Where a rack's crossbar meets a leg, a gap stays open round the steel sleeve that joins them. This part closes it. Datum: the crossbar's flat end, on its axis.

- Crossbar: 12.7 across. On some bars a 0.61 mm sheet is curled round the bar and must not slide off the end.
- Leg: a tube 15.875 across, square to the bar, its nearest line 3.06 from the bar's end.
- Sleeve: 9.525 across, through the middle. It takes the whole 5 kN of the joint's screw; this part must take none.
- A weld seam surrounds the sleeve at the leg, up to 11.5 across and 1.2 high.
- Visible, indoors; 120 a year.

Because the sleeve carries the clamp, this piece can be plastic, provided it is never squeezed. It is 2.76 thick at the leg's nearest line, which leaves 0.3 of end play in the 3.06 gap.

One face is flat for the bar's end; the other is hollowed to the leg's radius. Printing solid in PETG, flat face down, gives that saddle without support or tooling.

The outside is 14 across, just over the 13.9 of the curled sheet, so its rim stops the sheet at the bar's end. The bore is 10, an easy fit on the sleeve. Above a land of 1.5 it opens to 11.7 to clear the seam. The sides reach up to 5.2 and hide the seam where the leg curves away.

The part in CadQuery (millimetres):

```python
"""Saddle spacer."""

import cadquery as cq

LEG_D = 15.875
LEG_X = 155
BAR_L = 288
BAR_GAP = LEG_X - LEG_D / 2 - BAR_L / 2
SPACER_D, SPACER_H = 14, 5.2
SPACER_BORE, SPACER_PLAY, SPACER_RELIEF, SPACER_LAND = 10, 0.3, 11.7, 1.5  # it rides on the sleeve with end play, clear of the sleeve's seam
SPACER_T = BAR_GAP - SPACER_PLAY

leg = (
    cq.Workplane("YZ", origin=(0, 0, SPACER_T + LEG_D / 2))
    .circle(LEG_D / 2)
    .extrude(SPACER_D, both=True)
)
relief = (
    cq.Workplane("XY", origin=(0, 0, SPACER_LAND))
    .circle(SPACER_RELIEF / 2)
    .extrude(SPACER_H)
)

spacer = (
    cq.Workplane("XY")
    .circle(SPACER_D / 2)
    .circle(SPACER_BORE / 2)
    .extrude(SPACER_H)
    .cut(leg)
    .cut(relief)
)

result = spacer
```
